Needed: 4,000,000 a year of the moving jaw that lifts a wire against a fixed copper bar in a screw terminal. One part must serve both ends, turned half round.

Datum: screw axis at x = y = 0, bar's underside at z = 0, wire arriving from +x.

- Bar: 4.2 mm wide, 2 mm thick, ending at x = 4 mm.
- Screw: M3.5 x 0.6, tip resting on the bar. It pulls the jaw up with as much as 2,000 N.
- Wires: 0.8 to 3.6 mm across. Open at least 4.3 mm; shut to 0.5 mm or less.
- Wire throat: 4.5 mm wide, z = 0.2 to −5.0 mm, opening at x = 4.65 mm. With the jaw raised, no 0.8 mm wire may pass in below it.
- Room: y = ±3.5 mm, x = ±4.2 mm, z = −8.3 to 10.7 mm. Below the bar, within y = ±3.2 mm, it reaches on to x = 4.6 mm and, from x = 1.2 mm outward, down to z = −10.9 mm.
- The room's flat side walls must keep it from turning.

The load has to pass round the bar, so I fold 1 mm steel strip into a rectangular tube, 6.6 mm wide and 10 mm high. Its flat walls stop it turning in the 7 mm space.

A single thickness holds 1.7 pitches of thread. I lap the strip's two ends on top and tap them together, which gives just over 3. The lower flap ends in a tongue lying in a window of the opposite wall. Beside that window 3.2 mm² is left, so half of 2,000 N makes about 310 N/mm² before bending. Soft DC01 would yield, so the yoke is carburised through and tempered after tapping, then zinc plated.

Inside radii of 0.5 mm at the floor let it close to 0.1 mm from the bar; it opens to 4.8 mm. Three shallow grooves in the floor grip the wire.

A tab 5 mm wide hangs 4.1 mm below the floor on the wire side. With the jaw shut it reaches z = −5.2 mm, past the bottom of the throat.

CAD program (CadQuery, mm):

```python
"""Yoke; z runs from the underside of its floor, which lies 1.1 mm below the bar's underside when the jaw is shut."""

from math import cos, radians, sin
import cadquery as cq

THREAD = 3.5
PLAY = 0.2
GROOVE_W, GROOVE_DEEP, GROOVE_PITCH = 0.6, 0.15, 1.4  # grooves in the floor grip the wire
FLOOR_GROOVES = 3
FLOOR_GROOVE_L = 2.6
STRIP, YOKE_L, YOKE_H, FLAP_L, FLAP_GAP = 1, 7.8, 10, 7.4, 0.1  # the two flaps give 3 turns of hardened thread
YOKE_W = 6.6
FOLD_R = 0.5  # the floor's bends are as tight as the flaps' folds, so that the flat bar shuts the clamp
TAB_R, CORNER_R = 0.7, 0.4
BEAD_W, BEAD_R = 2.8, 1.1
DENT_Z, DENT_H = 2, 0.7  # the wall is dented above each bead
FLOOR_IN, FLOOR_OUT = -3, 2.5
WALL_STEP, WALL_CHAMFER, WALL_TAPER = 2, (1.4, 2.6), (5.8, 7.2)  # heights on the walls' edges
UPPER_Z = YOKE_H - STRIP
LOWER_Z = UPPER_Z - FLAP_GAP - STRIP
FLAP_END, SHOULDER_END, WINDOW_ANGLE, SINK_D = 3.1, 1.7, 30, 3.7
TONGUE_W, WALL_HOLE_D = 3.6, 3
WALL_HOLE_Z = 4.8
WINDOWS = [(-1, 4.2, LOWER_Z - PLAY, UPPER_Z), (1, 3, 7.3, LOWER_Z)]
TAB_DROP, TAB_NECK_Z, TAB_FULL_Z = 4.1, -0.8, -1.8
TAB_NECK, TAB_W, TAB_CHAMFER = 3.6, 5, 0.5  # leaves no room for the thinnest wire to pass under the floor
INSIDE = YOKE_W / 2 - STRIP
FROM_BELOW = (True, True, False)


def flipped(corners, sign=-1):
    return [(sign * x, y) for x, y in corners]


outside, end, flap = YOKE_W / 2, YOKE_L / 2, FLAP_L / 2

# The strip, folded into a tube with two flaps on top, and trimmed to its side view
yoke = (
    cq.Workplane("YZ")
    .polyline([
        (-SHOULDER_END, LOWER_Z + STRIP), (outside, LOWER_Z + STRIP), (outside, 0),
        (-outside, 0), (-outside, YOKE_H), (FLAP_END, YOKE_H),
        (FLAP_END, UPPER_Z), (-INSIDE, UPPER_Z), (-INSIDE, STRIP),
        (INSIDE, STRIP), (INSIDE, LOWER_Z), (-SHOULDER_END, LOWER_Z),
    ])
    .close()
    .extrude(end, both=True)
)
yoke = yoke.edges("|X").filter(lambda e: abs(abs(e.Center().y) - outside) < 1e-3).fillet(FOLD_R + STRIP)
yoke = yoke.edges("|X").filter(lambda e: abs(abs(e.Center().y) - INSIDE) < 1e-3).fillet(FOLD_R)

side_view = (
    cq.Workplane("XZ")
    .polyline([
        (FLOOR_IN, 0), (FLOOR_OUT, 0), (FLOOR_OUT, WALL_CHAMFER[0]), (end, WALL_CHAMFER[1]),
        (end, WALL_TAPER[0]), (flap, WALL_TAPER[1]), (flap, YOKE_H), (-flap, YOKE_H),
        (-flap, WALL_TAPER[1]), (-end, WALL_TAPER[0]), (-end, WALL_STEP), (FLOOR_IN, WALL_STEP),
    ])
    .close()
    .extrude(YOKE_W / 2, both=True)
    .edges("|Y")
    .filter(lambda e: WALL_CHAMFER[0] - 0.1 < e.Center().z < WALL_CHAMFER[1] + 0.1)
    .fillet(CORNER_R)
)
yoke = yoke.intersect(side_view)
yoke = yoke.edges("|Z").filter(lambda e: round(e.Center().y, 3) in (FLAP_END, -SHOULDER_END)).fillet(CORNER_R)

# A window in each fold; the lower flap's tongue lies in the wider one
reach = FOLD_R + STRIP + FLAP_GAP
edge = (reach * sin(radians(WINDOW_ANGLE)), reach * cos(radians(WINDOW_ANGLE)))
for sign, width, sill, under in WINDOWS:
    low = sill - under + FOLD_R
    window = (
        cq.Workplane("YZ", origin=(0, sign * (INSIDE - FOLD_R), under - FOLD_R))
        .polyline(flipped([(0, low), (0, 0), edge, (reach, edge[1]), (reach, low)], sign))
        .close()
        .extrude(width / 2, both=True)
    )
    yoke = yoke.cut(window)

tongue = (
    cq.Workplane("XY", origin=(0, -FLAP_END / 2, LOWER_Z))
    .box(TONGUE_W, FLAP_END, STRIP, centered=FROM_BELOW)
    .edges("|Z")
    .fillet(CORNER_R)
)
yoke = (
    yoke.union(tongue)
    .faces(">Y").workplane(origin=(0, 0, WALL_HOLE_Z))
    .hole(WALL_HOLE_D, STRIP)
    .faces(">Z").workplane(origin=(0, 0, 0))
    .cskHole(THREAD, SINK_D, 90, YOKE_H - LOWER_Z)
)

# Guard tab, and grooves across the floor
tab_in = FLOOR_OUT + TAB_R
neck = (
    cq.Workplane("XZ")
    .lineTo(0, STRIP)
    .lineTo(FLOOR_OUT, STRIP)
    .tangentArcPoint((TAB_R + STRIP, -TAB_R - STRIP))
    .lineTo(tab_in + STRIP, TAB_NECK_Z)
    .lineTo(tab_in, TAB_NECK_Z)
    .lineTo(tab_in, -TAB_R)
    .tangentArcPoint((-TAB_R, TAB_R))
    .close()
    .extrude(TAB_NECK / 2, both=True)
)
right = [(TAB_NECK / 2, TAB_NECK_Z), (TAB_W / 2, TAB_FULL_Z), (TAB_W / 2, TAB_CHAMFER - TAB_DROP),
         (TAB_W / 2 - TAB_CHAMFER, -TAB_DROP)]
tab = (
    cq.Workplane("YZ", origin=(tab_in, 0, 0))
    .polyline(right + flipped(right)[::-1])
    .close()
    .extrude(STRIP)
    .edges("|X")
    .filter(lambda e: abs(e.Center().z - TAB_FULL_Z) < 1e-3)
    .fillet(CORNER_R)
)
grooves = (
    cq.Workplane("XY", origin=(0, 0, STRIP))
    .rarray(GROOVE_PITCH, 1, FLOOR_GROOVES, 1)
    .rect(GROOVE_W, FLOOR_GROOVE_L)
    .extrude(-GROOVE_DEEP)
)
yoke = yoke.union(neck).union(tab).cut(grooves)

# A bead across each of the floor's bends, and the dent above it
bead_inside = (
    cq.Workplane("XY", origin=(0, 0, STRIP / 2))
    .box(2 * BEAD_W, YOKE_W - STRIP, YOKE_H, centered=FROM_BELOW)
    .edges("|X")
    .fillet(STRIP)
)
beads = (
    cq.Workplane("XY")
    .box(BEAD_W, YOKE_W, DENT_Z + DENT_H, centered=FROM_BELOW)
    .edges("|X")
    .fillet(BEAD_R)
    .cut(bead_inside)
)
dents = (
    cq.Workplane("XY", origin=(0, 0, DENT_Z))
    .pushPoints([(0, -YOKE_W / 2), (0, YOKE_W / 2)])
    .box(BEAD_W, 2 * GROOVE_DEEP, DENT_H)
)
yoke = yoke.union(beads).cut(dents)

result = yoke
```
